- Carries a battery of 13 kg, 316 x 112 mm at its base with corners rounded to 16 mm, in an open cage on a drone.
- Datum: the middle of the cage.
- Long side walls: inner faces at ±61 mm, outer faces at ±64 mm. Each has four slots, 20.3 mm long and 3.3 mm high, at ±48 and ±120 mm along the cage.
- End walls: inner faces at ±165 mm.
- Posts 10 mm square fill the four inner corners.
- The side walls are fitted from the sides, one after the other.
- Worst load: 3 g at a hard landing, 383 N.
- Rain has to run out, and weight counts.
- Needed: 120 a year.

The slots already suggest the joint: tabs on the floor enter them, and the side walls trap it when they close. No screws are needed. There are eight tabs, 20 mm wide, ending flush with the walls' outer faces. Each carries 48 N in the worst landing.

The slots take a 3 mm plate, and I cut it by laser from 6061-T6. The body is 329.7 x 121.7 mm, 0.15 mm clear of every wall, with its corners cut out round the posts.

Three windows of 82 x 82 mm drain it and save weight. Four cross strips about 20 mm wide remain under the battery. If they alone bore the load, each would take 96 N over 122 mm, which is 1.5 N m, or 49 MPa in a 20 x 3 mm section. Windows have 8 mm corners, so no crack starts there.

The part in FreeCAD (millimetres):

```python
"""Cage floor."""

import FreeCAD as App
import Part
from FreeCAD import Vector

CAGE_LONG = 336
CAGE_WIDE = 128
CAGE_T = 3
CAGE_CORNER = 8
FLOOR_WINDOWS, FLOOR_WINDOW_WIDE = [(-102, 82), (0, 82), (102, 82)], 82
CAGE_TABS = (-120, -48, 48, 120)
CAGE_TAB = 20
TAB_PLAY = 0.3
CORNER_POST = 10
CORNER_X, CORNER_Y = CAGE_LONG / 2 - CAGE_T - CORNER_POST / 2, CAGE_WIDE / 2 - CAGE_T - CORNER_POST / 2


def corners(length, width, x=0.0):
    return [(x + i * length / 2, j * width / 2) for i in (-1, 1) for j in (-1, 1)]


def plate(length, width, x=0.0, y=0.0):
    return Part.makeBox(length, width, CAGE_T, Vector(x - length / 2, y - width / 2, 0))


def window(length, width, x):
    box = plate(length, width, x)
    upright = [e for e in box.Edges if e.BoundBox.ZLength > CAGE_T / 2]
    return box.makeFillet(CAGE_CORNER, upright)


floor = plate(CAGE_LONG - 2 * CAGE_T - TAB_PLAY, CAGE_WIDE - 2 * CAGE_T - TAB_PLAY)
floor = floor.multiFuse([plate(CAGE_TAB, CAGE_WIDE, x) for x in CAGE_TABS]).removeSplitter()
for x, y in corners(2 * CORNER_X, 2 * CORNER_Y):
    floor = floor.cut(plate(CORNER_POST + TAB_PLAY, CORNER_POST + TAB_PLAY, x, y))
for x, length in FLOOR_WINDOWS:
    floor = floor.cut(window(length, FLOOR_WINDOW_WIDE, x))

result = floor.removeSplitter()
Part.show(result)
```
